- Front skin of a robot's round head, framing its visor. 200 a year, white, indoors.
- Datum: centre of the head; x left, y up, z forward, in mm.
- Visor: a cap of a ball with outside radius 162. Its edge is a circle of radius 131 about z, cut straight at y -95 with 30 corners. This skin continues its surface.
- A tray behind offers a bonding land outside the visor's edge, out to radius 137, on a ball of radius 158.8.
- The rear skin meets this one at z 0.
- Ears: plates 122 across at x ±150, with 111 spigots pointing inwards.
- Neck: a 43.5 spindle along y. The head tilts over it about the x axis, 15° forward and back.
- Microphones under the crown: four ports on a 28 circle, whose axis leans 12° forward.
- Load: a 30 N push by hand, taken mainly by the tray.

Half a ball draws cleanly off a form, so the skin is 3 mm ABS, vacuum formed and routed. Its inner radius of 159 leaves 0.2 mm for the bond on the tray, and no screws show.

The visor opening follows the visor's outline with a 0.5 mm gap. The rear edge stops 0.25 mm short of the parting plane.

At the ears the ball is cut flat at x ±150 and opened to 113, which gives the spigots 1 mm all round. The holes are routed square, because cutting the ball with a plane alone leaves a feather edge.

The chin is cut at y -146 and opened to 134. Tilted by 15°, the spindle reaches 146 x tan 15° + 22.5 = 62 mm from the middle there. The edge at 67 clears it by 5 mm.

Four 4 mm holes let sound through to the microphones.

CAD program (FreeCAD, mm):

```python
"""Head front: x left, y up, z forward. UP, FRONT and BACK are named for a frame whose z is up; in this one they point forward, down and up.
FACE and MICS are given in that frame, and FACE.inverse() brings the microphones' holes into this one."""

import math
import FreeCAD as App
import Part
from FreeCAD import Vector

WALL = 3  # of formed ABS
SEAM = 0.25  # each shell ends so far from its parting
HEAD_R = 162
HEAD_CHIN = -146
EAR_HOLE, CHIN_HOLE = 113, 134  # routed square, so that no feather edge is left
VISOR_R, VISOR_CHIN, VISOR_CORNER = 131, -95, 30
EAR_X = 150
MIC_LEAN, MIC_PORTS, MIC_PORT_D = 12, 28, 4  # microphone array
UP = Vector(0, 0, 1)
FRONT = Vector(0, -1, 0)
BACK = Vector(0, 1, 0)
LEFT = Vector(1, 0, 0)
SIDES = (1, -1)


def sin(degrees):
    return math.sin(math.radians(degrees))


def cos(degrees):
    return math.cos(math.radians(degrees))


def at(point, way=UP, across=LEFT):
    """A place whose z points along way, and whose x along across."""
    return App.Placement(Vector(*point), App.Rotation(across, way.cross(across), way, "ZXY"))


def circle_of(diameter, count, start=0, x=0, y=0):
    return [(x + diameter / 2 * cos(start + 360 * k / count), y + diameter / 2 * sin(start + 360 * k / count)) for k in range(count)]


FACE = at((0, 0, 0), FRONT, LEFT)  # in the head: x left, y up, z forward
MICS = App.Placement(Vector(0, 0, 0), App.Rotation(LEFT, MIC_LEAN))


def holes(places, diameter, depth):
    """Cutters for holes, so deep to both sides of each place."""
    cutter = Part.makeCylinder(diameter / 2, 2 * depth, Vector(0, 0, -depth))
    return [cutter.transformed(place.toMatrix()) for place in places]


def head_ball(wall):
    return Part.makeSphere(HEAD_R - wall).rotated(Vector(0, 0, 0), UP, -90)


def visor_outline(grow=0):
    radius, chin, corner = VISOR_R + grow, VISOR_CHIN - grow, VISOR_CORNER + grow
    # centre of the left corner's arc, which touches the chin line and the circle
    cy = chin + corner
    cx = math.sqrt((radius - corner) ** 2 - cy ** 2)
    centre = Vector(cx, cy, 0)
    out = centre / centre.Length
    middle = out + FRONT
    low = Vector(cx, chin, 0)
    mid = centre + middle * (corner / middle.Length)
    high = out * radius

    def other(p):
        return Vector(-p.x, p.y, p.z)

    edges = [
        Part.LineSegment(other(low), low).toShape(),
        Part.Arc(low, mid, high).toShape(),
        Part.Arc(high, Vector(0, radius, 0), other(high)).toShape(),
        Part.Arc(other(high), other(mid), other(low)).toShape(),
    ]
    return Part.Face(Part.Wire(edges))


HEAD_OPENINGS = [(at((side * EAR_X, 0, 0), Vector(side, 0, 0), BACK), EAR_HOLE) for side in SIDES] + [(at((0, HEAD_CHIN, 0), FRONT, LEFT), CHIN_HOLE)]


def head_shell():
    """The front half of the hollow ball, up to its seam; z is forward."""
    shell = head_ball(0).cut(head_ball(WALL))
    shell = shell.common(Part.makeBox(2 * EAR_X, 999 - HEAD_CHIN, 999 - SEAM, Vector(-EAR_X, HEAD_CHIN, SEAM)))
    for place, diameter in HEAD_OPENINGS:
        shell = shell.cut(holes([place], diameter, 10))
    return shell


MIC_HOLES = [MICS * at((x, y, HEAD_R)) for x, y in circle_of(MIC_PORTS, 4, 45)]

shell = head_shell()
shell = shell.cut(visor_outline(0.5).extrude(UP * (2 * HEAD_R)))
shell = shell.cut(holes([FACE.inverse() * place for place in MIC_HOLES], MIC_PORT_D, 8))

result = shell
Part.show(result)
```
